- One sits at each end of four coil springs in a robot's wheel suspension.
- Each spring stands round a fixed, ground 16 mm steel shaft. It is 32 mm outside, of 3.2 mm wire, and 80 mm long at rest.
- The wheel moves 15 mm either way. The seats must stop its lift at a spring length of 65 mm.
- The lower seat rests on a sliding block 36 mm wide and must keep a 28 mm ball bush from leaving its bore there. The upper one bears on a flat steel plate.
- Both ends use the same piece.
- Force: 205 N from the spring at rest, 261 N at full lift, and up to 430 N more on the stop.
- It must not scratch the shaft. Dust is present.
- 480 a year.

Acetal slides on a ground shaft without marking it and turns easily from bar. At 480 a year that needs no mould.

The bore is 16.5 mm, so the seat never guides; the ball bushes do that. A flange 36 mm across and 3 mm thick matches the block's width, carries the spring's end and covers the rim of the 28 mm bush.

A 24 mm sleeve centres the spring, whose inside is 25.6 mm. The sleeve also makes the stop. It rises 32.5 mm above the flange, so two facing seats touch when the spring is 65 mm long, and no separate buffer is needed. The sleeve's section is π/4 × (24² − 16.5²) = 239 mm², so 430 N press it with 1.8 MPa.

Chamfers on the bore lead the shaft in.

CAD program (FreeCAD, mm):

```python
"""Spring seat."""

import FreeCAD as App
import Part
from FreeCAD import Vector

GUIDE_D = 16
BOUNCE = 15
SPRING_L = 80
SPRING_D = 32
EAR_W = 36
SPRING_WIRE = 3.2
SPRING_SEAT_T = 3


def outline(points):
    return Part.Face(Part.makePolygon(points + points[:1]))


def chamfered(profile):
    """A turned section: (diameter, z) or (diameter, z, chamfer) at each corner; gives points at (r, 0, z)."""
    points, out = [Vector(p[0] / 2, 0, p[1]) for p in profile], []
    for k, (p, corner) in enumerate(zip(points, profile)):
        if len(corner) > 2:
            for way in (-1, 1):
                direction = points[(k + way) % len(points)] - p
                direction.normalize()
                out.append(p + direction * corner[2])
        else:
            out.append(p)
    return out


def turned(profile):
    return outline(chamfered(profile)).revolve(Vector(0, 0, 0), Vector(0, 0, 1), 360)


def spring_seat_section():
    """The lower seat holds the ball bush in the sliding block, which is EAR_W wide. The two seats of a spring meet at the end of the wheel's lift."""
    top, sleeve = SPRING_SEAT_T + (SPRING_L - BOUNCE) / 2, SPRING_D - 2 * SPRING_WIRE - 1.6
    return [(GUIDE_D + 0.5, 0, 0.3), (EAR_W, 0, 0.3), (EAR_W, SPRING_SEAT_T), (sleeve, SPRING_SEAT_T), (sleeve, top, 0.5), (GUIDE_D + 0.5, top, 0.3)]


result = turned(spring_seat_section())
Part.show(result)
```
